A fibre cleaver clamps bare 0.125 mm glass between two soft faces, and the upper one is wanted here.

- It is fixed under a flat metal jaw, 4.5 mm along the fibre and 7.9 mm across it.
- With the clamp shut, the jaw's face stands 1 mm above the surface on which the glass lies.
- That surface is a rubber pad, 9.8 mm along the fibre and 4.6 mm across, set flush in a surrounding rubber sheet. The upper face must bear on the pad only, not on the sheet.
- Clamping force is 7 N, rising to about 17 N while the glass is scored.
- The glass must neither slip nor chip.
- Yearly need: 8,000.

Glass this thin needs a face that gives way around it, so the pad is NBR rubber. The 1 mm gap under the jaw matches a stock sheet thickness, and a simple steel-rule die cuts the outline.

It measures 4 x 4 mm. Across the fibre that leaves 0.3 mm on each side within the 4.6 mm lower pad, so a slightly misplaced pad still misses the surrounding sheet. Along the fibre it stays inside the 4.5 mm jaw and is backed all over. The clamp's 7 N on 16 mm² is 0.44 MPa, and 17 N makes 1.1 MPa. The corners are rounded to 0.5 mm. Both faces are plain: one is bonded to the jaw, the other grips.

The model, in FreeCAD:

```python
"""Upper pad."""

import FreeCAD as App
import Part
from FreeCAD import Vector

pad_t = 1
pad_r = 0.5
upper_pad_l, upper_pad_w = 4, 4  # narrower than the lower pad, so that it bears on that pad only and not on the sheet around it
length = upper_pad_l
width = upper_pad_w

pad = Part.makeBox(length, width, pad_t, Vector(-length / 2, -width / 2, 0))
upright_edges = [
    e for e in pad.Edges
    if abs(e.Vertexes[0].Z - e.Vertexes[1].Z) > pad_t / 2
]
result = pad.makeFillet(pad_r, upright_edges)

Part.show(result)
```
